The removable bottom of a gel column holds a stack of filters through which current passes into the tank buffer below. Depths are from its joint with the cap, which is 114.3 mm across.

- Elution frit: 50 × 1.5 mm, top level with the joint.
- Membrane: 60 mm disc, 0.1 mm thick, under the frit. Its rim rises outside the frit and is pressed by a rubber bead from 27 to 29.5 mm radius, where its top must be 1 mm deep.
- Support frit below: 45.06 mm diameter and 2.7 mm thick, with a 39.6 mm spigot that makes it 5.4 mm overall.
- O-ring 74 × 2.5 mm, outside the cap's 73 mm pocket.
- Four 1/4-20 screws on a 92 mm circle, reaching 7 mm deep; seals push back with 370 N.
- It also stands on a bench, with buffer free to reach the filters.
- Bleach; 300 a year.

The filter seats are concentric steps, so they are turned in acrylic bar; the feet are then milled from the same piece.

The plate is 7 mm thick and tapped through, which gives the screws 1.1 diameters of thread. A well 60.4 mm across and 1.1 mm deep takes the membrane's rim. Inside it a dish, 1.6 mm deep, centres the elution frit on the membrane. The support frit presses into a 45 mm seat whose floor is 4.3 mm down, flush with the dish, so it backs the membrane. Its spigot fills the 40 mm window flush with the underside and traps no air.

The O-ring's groove is 2 mm deep, for a squeeze of a fifth, and 75 mm inside, so the ring is stretched and stays in place.

Two ribs, 5 mm thick and 12.5 mm high, stand 3 mm clear of the window, and a notch in each lets buffer through. Their feet are narrow, which makes a tall column easy to tip.

The model, in CadQuery:

```python
"""Elution base."""

import cadquery as cq

EDGE = 0.5
BASE_D, BASE_T = 114.3, 7
RIB_X, RIB_T, RIB_H, RIB_NOTCH, RIB_R = 23, 5, 12.5, 4, 5  # two like ribs
RIB_TOE, RIB_FLAT, RIB_END = 23.5, 3, 45
SCREW_R, SCREWS = 46, 4
FRIT_T = 1.5
MEMBRANE_T = 0.1
WELL_D, WELL_H = 60.4, 1.1  # the membrane's rim is sealed on this floor
DISH_D, DISH_RIM, DISH_H = 50.4, 52.4, FRIT_T + MEMBRANE_T  # centres the elution frit
SUPPORT_D = 45
SUPPORT_T = 2.7
WINDOW_D = 40
SUPPORT_DEPTH = DISH_H  # flush with the dish's floor, so that it backs the membrane and the elution frit on it
GROOVE_W = 3.4
GROOVE_H = 2
LARGE_RING = 74
RING_STRETCH = 1
SCREW_D = 6.35


def turned(*profile):
    """A body of revolution from (radius, height) corners."""
    return cq.Workplane("XZ").polyline(profile).close().revolve(360, (0, 0, 0), (0, 1, 0))


def ring_groove(ring, face):
    bore = ring + RING_STRETCH
    return (
        cq.Workplane("XY", origin=(0, 0, face))
        .circle(bore / 2 + GROOVE_W)
        .circle(bore / 2)
        .extrude(-GROOVE_H)
    )


def rib_edge(reach):
    """Two pointed feet, with a notch between them that lets buffer reach the window."""
    half = [(RIB_TOE, -RIB_H), (RIB_TOE + RIB_FLAT, -RIB_H), (RIB_END, 0), (reach, 0)]
    return [*[(-y, z) for y, z in reversed(half)], (0, RIB_NOTCH - RIB_H), *half]


reach, seat = RIB_END + RIB_R / 2, SUPPORT_DEPTH + SUPPORT_T

rib = (
    cq.Workplane("YZ", origin=(RIB_X, 0, -BASE_T))
    .polyline([*rib_edge(reach), (reach, 1), (-reach, 1)])
    .close()
    .extrude(RIB_T)
    .edges("|X")
    .filter(lambda e: round(abs(e.Center().y), 3) in (0, RIB_END))
    .fillet(RIB_R)
)

well = turned(
    (0, 0), (WELL_D / 2, 0), (WELL_D / 2, -WELL_H), (DISH_RIM / 2, -WELL_H), (DISH_D / 2, -DISH_H),
    (SUPPORT_D / 2 + EDGE, -DISH_H), (SUPPORT_D / 2, -DISH_H - 2 * EDGE), (SUPPORT_D / 2, -seat),
    (WINDOW_D / 2, -seat), (WINDOW_D / 2, -BASE_T), (0, -BASE_T),
)

result = (
    cq.Workplane("XY")
    .circle(BASE_D / 2)
    .extrude(-BASE_T)
    .edges("%CIRCLE")
    .chamfer(EDGE)
    .union(rib)
    .union(rib.mirror("YZ"))
    .cut(well)
    .cut(ring_groove(LARGE_RING, 0))
    .polarArray(SCREW_R, 0, 360, SCREWS)
    .hole(SCREW_D)
)
```
